A palletizing robot's column stands on a round turntable. Under the turntable's edge runs an open gear ring that must be kept from dust and fingers. Two equal halves close the gap all round, except where a separate guard covers the drive pinion.

Datum: turning axis and the turntable's top face.

- Turntable rim: radius 310, 26 mm thick, with M5 threads 13 mm below the top face, at 24° and 72° either side of each half's middle. That middle stands 80° from the seam opposite the guard.
- Pinion guard: its side walls stand 102 mm either side of the centre line and begin 299 mm from the axis, measured along that line. A gap of up to 10 mm may remain there.
- Fixed base plate: 96 mm below the datum face; it must not be touched.
- Fixed end-stop buffers: from radius 328 outward.
- A floor segment, 2 mm thick and reaching in to radius 249, is carried at the lower edge.
- No working load; dusty indoor air.
- 120 a year.

This is a cover with no load, so thin sheet is enough: 2 mm S235, laser-cut as a flat strip with its holes and then rolled to the rim. A pressed ring would need a tool that 120 a year don't pay for.

The inside radius is 310, so the strip lies against the turntable's edge and takes its shape from it. It hangs 90 mm from the top face, which leaves 6 mm over the fixed base plate. The outside is at 312, well inside the buffers at 328, with room for low screw heads.

Each half spans 159.8°. That leaves a 0.2° seam between the halves, about 1 mm, and some 8 mm to the pinion guard. Four 5.5 mm holes, 13 mm below the top edge, meet the M5 threads. The lower edge is plain, so the floor segment can be welded inside it.

CAD program (build123d, mm):

```python
"""Skirt."""

import math
from collections import namedtuple
from build123d import *

Z = Vector(0, 0, 1)
HANGING = (Align.CENTER, Align.CENTER, Align.MAX)
CLEAR = {3: 3.4, 4: 4.5, 5: 5.5, 6: 6.6, 8: 9, 10: 11, 12: 13.5, 16: 17.5, 20: 22}
COUNTERBORE = {5: (10, 6), 6: (11, 6.5), 8: (14, 9), 10: (18, 11), 12: (20, 13)}
Holes = namedtuple("Holes", "face points d depth kind blind pitch counterbore countersink", defaults=("drill", False, None, None, None))


def clear(face, points, m, depth, sunk=False):
    return Holes(face, points, CLEAR[m], depth, counterbore=COUNTERBORE[m] if sunk else None)


def both(size):
    return (-size, size)


def polar(r, angle):
    return (r * math.cos(math.radians(angle)), r * math.sin(math.radians(angle)))


TABLE_T = 26
TABLE_R = 310
SKIRT_T, SKIRT_H, SKIRT_GAP = 2, 90, 20
SKIRT_SEAM = 0.2
SKIRT_SCREWS = (-72, -24, 24, 72)
SKIRT_SWEEP, SKIRT_HALVES = 180 - SKIRT_GAP - SKIRT_SEAM, [270 + a for a in both(90 - SKIRT_GAP / 2)]
SKIRT_ANGLES = [half + a for half in SKIRT_HALVES for a in SKIRT_SCREWS]


def rim_faces(z, out=0, angles=SKIRT_ANGLES):
    """Where the skirt's screws meet the turntable's edge, or a sheet that lies on it."""
    return [Plane((*polar(TABLE_R + out, a), z), Z, (*polar(1, a), 0)) for a in angles]


def drill(*patterns):
    """Cuts patterns of holes in the part being built; a blind thread has its core hole three pitches deeper."""
    for h in patterns:
        with Locations(h.face), Locations(*h.points):
            if h.counterbore:
                CounterBoreHole(h.d / 2, h.counterbore[0] / 2, h.counterbore[1], h.depth + 1)
            elif h.countersink:
                CounterSinkHole(h.d / 2, h.countersink / 2, h.depth + 1, 90)
            elif h.blind:
                Hole(h.d / 2, h.depth)
                core, depth = (h.d - h.pitch) / 2, h.depth + 3 * h.pitch
                Hole(core, depth)
                with Locations((0, 0, -depth)):
                    Cone(0, core, 0.6 * core, align=HANGING, mode=Mode.SUBTRACT)
            else:
                Hole(h.d / 2, h.depth + 1)


SKIRT_HOLES = [clear(face, [(0, 0)], 5, SKIRT_T) for face in rim_faces(-TABLE_T / 2, SKIRT_T, SKIRT_SCREWS)]


def make_sector(inside, width, height, *holes):
    """A part of a ring as long as half the skirt, about the x axis, from z = 0 down."""
    with BuildPart() as sector:
        with BuildSketch(Plane.XZ.rotated((0, 0, -SKIRT_SWEEP / 2))), Locations((inside, 0)):
            Rectangle(width, height, align=(Align.MIN, Align.MAX))
        revolve(axis=Axis.Z, revolution_arc=SKIRT_SWEEP)
        drill(*holes)
    return sector.part


result = make_sector(TABLE_R, SKIRT_T, SKIRT_H, *SKIRT_HOLES)
```
